- Job: give a glass media bottle a clean pouring edge, so that drips run back inside and the thread stays dry.
- Datum: the glass rim, heights measured from it.
- Glass lip outside: 37 mm across at the rim, its edge rounded at 0.3 mm radius, widening to 38 mm at 1.3 below; plain to 2.5 below; then a groove narrowing to 37 mm at 3.0 below. A ledge lies 3.6 below.
- The 30 mm bore and the rim inside 36 mm stay free for the cap's seals.
- Screw cap above: ceiling 1.2 above the rim; thread crests at least 42.4 mm across pass over the part each time the cap comes off.
- Goes on and comes off by hand, without tools, for washing.
- Steam at 121 °C, ethanol, bleach; touches the medium.
- Must stay caught on the glass when hot.
- 50,000 a year.

The part has to stretch over a 38 mm lip, then hold in a 37 mm groove through steam. Medical polypropylene does both and can be injection moulded with the undercut, since a 0.6 mm wall strips off its core.

The bead is 37 mm inside: it stretches 2.7% going on, then lies almost relaxed in the groove, so creep leaves the catch whole. At the rim the bore is 36.3 mm, a stretch of about 0.3 mm a side over the rounded edge. Heating to 121 °C takes up 18.5 × 101 × 1.5e-4 = 0.28 mm of that, so until it cools the bead alone holds the ring, with about 0.2 mm of catch a side.

The pouring face climbs 0.7 mm from the rim to an edge 0.3 mm wide, and the last drop runs back down it. That leaves 0.5 mm under the cap's ceiling. The edge is 40.4 mm across, about 41 mm when fitted, and clears the cap's thread crests. Total height is 4 mm, which holds the foot 0.3 mm above the ledge and leaves room for the gate's stub.

The part in build123d (millimetres):

```python
"""Pouring ring, foot down: z = 0 is its foot, and the glass rim lies at z = 3.3."""

from build123d import *

LIP_R = 19
RIM_R = 18.5
TAPER_H = 1.3
GROOVE, GROOVE_FLANK, GROOVE_ROUND = 0.5, 0.5, 0.4  # catch of the pouring ring
RING_H, RING_WALL, RING_RISE = 4, 0.6, 0.7  # its face rises from the rim, so that the last drop runs back
RING_GRIP = 0.35  # stretch at the rim, more than the ring grows at 121 C
EDGE_R, EDGE_W, EDGE_H = 20.2, 0.3, 0.5  # pouring edge; stretched, it clears the crests of the cap's thread by 0.6
BEAD_Z, BEAD_LEAD = 0.3, 0.15  # snap bead; it lies in its groove all but unstretched, so that creep leaves the catch whole
BEAD_R = LIP_R - GROOVE
CATCH_Z = BEAD_Z + GROOVE_FLANK


def half_section(points):
    with BuildSketch(Plane.XZ) as section:
        Polygon(*[p[:2] for p in points], align=None)
        for r, z, radius in (p for p in points if len(p) == 3):
            fillet(section.vertices().sort_by_distance((r, z, 0))[0], radius)
    return section.sketch


foot_r, outer_r, rim_z = BEAD_R + BEAD_LEAD, LIP_R + RING_WALL, RING_H - RING_RISE
with BuildPart() as ring:
    revolve(half_section([
        (foot_r, 0), (foot_r + RING_WALL, 0), (outer_r, CATCH_Z, 1), (outer_r + 0.05, rim_z - EDGE_H, 1),  # foot and sleeve
        (EDGE_R, RING_H - EDGE_H), (EDGE_R, RING_H), (EDGE_R - EDGE_W, RING_H), (RIM_R - RING_GRIP, rim_z),  # edge and face
        (LIP_R, rim_z - TAPER_H, 2), (LIP_R, CATCH_Z, GROOVE_ROUND), (BEAD_R, BEAD_Z),  # sealing cone and bead
    ]), Axis.Z)

result = ring.part
```
